When a cable connector is locked onto a panel inlet, this seal closes the joint between the connector's rim and the inlet's collar to IP67, from -25 to +50 °C. It sits in a groove 79 mm across and 4 mm high at the foot of an 81.5 mm barrel, over which it has to be fitted by hand. Heights start at the collar's face beside the groove; that face falls evenly by 0.7 mm out to radius 60.7. At 6 o'clock a stub of the barrel's key, 8 mm wide with a round end, stands 6.5 mm out from the barrel and 2 mm high. The connector's rim runs 2 mm outside the barrel and the key's outline, and should touch rubber at 5 mm, since its insert bottoms at 3. A hand presses it down with roughly 200 to 415 N. Cut-outs in the collar begin at radius 49.2 on either side. Four square nut heads in the collar have their tops at height 0, so they stand 0.3 mm proud of the falling face, and their inner corners reach in to radius 47.9. 4,000 a year.

A hand's force has to close the whole rim, so the rubber must be soft and the contact narrow. I use silicone of 30 Shore A, which stays soft in the cold, and put a bead 2 mm wide and 1 mm high on a 4 mm body. The bead's top is then at 5 mm and leaves 2 mm of stroke. The squeeze, about 1 mm, is to be tested.

The bead follows the rim round the key, so the 95 mm body grows a lobe there, out to radius 54.8. A notch with 0.1 mm of room fits the stub and stops the gasket turning.

The bore is 78.9 mm. It stretches by 3 % over the barrel and closes into the groove without glue. The back is coned like the collar, so it lies flat. The four nut heads set the body's size: at 97 mm across, its edge would ride 0.6 mm onto their corners and be lifted by 0.3 mm. At 95 mm it clears the heads by 0.4 mm and still leaves over 3 mm of rubber outside the bead. Compression moulding suits the shape, with the parting at the body's edge, clear of the bead.

The part in build123d (millimetres):

```python
"""Mating gasket."""

from build123d import *

SHROUD_R = 81.5 / 2
KEY_W, KEY_H = 8, 6.5
COLLAR_R = 60.7
COLLAR_FALL = 0.7  # the collar's face is a shallow cone
GASKET_R, BULGE_R, BULGE_AT = 47.5, 13, 41.8  # the body ends short of the nut heads' corners, at radius 47.9
GASKET_T, NECK_R, STRETCH = 4, SHROUD_R - 1.25, 0.04  # stretched over the barrel, it closes into a groove
BEAD_AT, BEAD_W, BEAD_H = 2, 2, 1  # the connector's rim meets the bead 2 before its insert can bottom
DOWN = (Align.CENTER, Align.CENTER, Align.MAX)


def level(z):
    return Plane.XY.offset(z)


def key_section(margin=0):
    with BuildSketch() as key:
        with Locations((0, -SHROUD_R)):
            SlotOverall(2 * (KEY_H + margin), KEY_W + 2 * margin, rotation=90)
    return key.sketch


with BuildPart() as gasket:
    with BuildSketch(level(GASKET_T)):
        Circle(GASKET_R)
        with Locations((0, -BULGE_AT)):
            Circle(BULGE_R)
        Circle(NECK_R - STRETCH, mode=Mode.SUBTRACT)
        add(key_section(0.1), mode=Mode.SUBTRACT)
    extrude(amount=-GASKET_T - COLLAR_FALL)
    Cone(COLLAR_R, NECK_R, COLLAR_FALL, align=DOWN, mode=Mode.SUBTRACT)  # the back lies on the collar's cone
    with BuildSketch(level(GASKET_T)):  # the bead follows the connector's rim round its keyway
        Circle(SHROUD_R + BEAD_AT + BEAD_W)
        add(key_section(BEAD_AT + BEAD_W))
        offset(amount=-BEAD_W / 2)
        offset(amount=-BEAD_W, mode=Mode.SUBTRACT)
    extrude(amount=BEAD_H)
    fillet(gasket.edges().group_by(Axis.Z)[-1], 0.8)

result = gasket.part
```
